- Purpose: the panel where a machine's supply cables and air hoses plug in. It also closes one end of a steel inlet box.
- The box: rectangular tube, 127 wide and 152.4 high, 4.76 wall, standing on z = 0.
- Two electrical sockets, side by side and upright: each needs an opening of 36 x 112, has a flange of 45 x 140, and takes M4 screws on 32 x 130. Their backs must lie inside the box.
- One air coupling: body 44 in diameter with a 20 mm tail behind its flange, flange 78 x 52, M4 screws 64 apart. Its hoses run back over the top of the box.
- Plugs are pushed in and pulled out by hand. Dust must stay out of the box.
- Needed: 40 a year.

One flat plate can both close the box and carry all three connectors. I cut it from 4.76 mm mild steel, which welds tight to the tube and gives the M4 screws 1.2 diameters of thread, so no nuts are needed inside a closed box.

It is 121 mm wide, 3 mm inside the tube's edge on each side and at the bottom, which leaves a ledge for the weld. The electrical openings are centred 28 mm either side of the middle, so the 45 mm flanges stand 11 mm apart.

The plate rises to 215 mm, above the box. There a 45 mm hole at a height of 182 takes the air coupling. Its body passes 7.6 mm over the box, so the hoses run straight back.

Laser cutting makes outline and openings in one pass, and the ten screw holes are then tapped.

CAD program (CadQuery, mm):

```python
"""Socket plate."""

import cadquery as cq

PLATE_5 = 4.76
INLET_BOX = (127, 152.4, 4.76)
PLATE_INSET = 3
SOCKET_Y, SOCKET_Z, SOCKET_HOLE, SOCKET_GRID = 28, INLET_BOX[1] / 2, (36, 112), (32, 130)  # size 24B panel housings
AIR_SOCKET_Z = 182
AIR_SOCKET_D = 44
AIR_SOCKET_SCREW = 32
SOCKET_PLATE_H = 215
SIDES = (-1, 1)  # left, right, as one faces the sockets


def half(size, middle=0):
    return middle - size / 2, middle + size / 2


def square(a, b=None, centres=((0, 0),)):
    """The corners of an a x b pattern about each centre."""
    return [(u + du, v + dv) for u, v in centres for du in half(a) for dv in half(b or a)]


SOCKET_AT = [(s * SOCKET_Y, SOCKET_Z) for s in SIDES]
AIR_SOCKET_HOLES = [(s * AIR_SOCKET_SCREW, AIR_SOCKET_Z) for s in SIDES]
INLET_PLATE_W = INLET_BOX[0] - 2 * PLATE_INSET


def make_socket_plate():
    """Closes the inlet box, and stands above it for the air coupling."""
    sockets = (
        cq.Workplane("YZ")
        .pushPoints(SOCKET_AT)
        .rect(*SOCKET_HOLE)
        .extrude(PLATE_5)
        .edges("|X")
        .fillet(3)
    )
    return (
        cq.Workplane("YZ")
        .pushPoints([(0, (PLATE_INSET + SOCKET_PLATE_H) / 2)])
        .rect(INLET_PLATE_W, SOCKET_PLATE_H - PLATE_INSET)
        .extrude(PLATE_5)
        .edges("|X")
        .fillet(7)
        .cut(sockets)
        .pushPoints([(0, AIR_SOCKET_Z)])
        .circle((AIR_SOCKET_D + 1) / 2)
        .cutBlind(PLATE_5)
        .pushPoints(square(*SOCKET_GRID, SOCKET_AT) + AIR_SOCKET_HOLES)
        .circle(4 / 2)
        .cutBlind(PLATE_5)
    )


result = make_socket_plate()
```
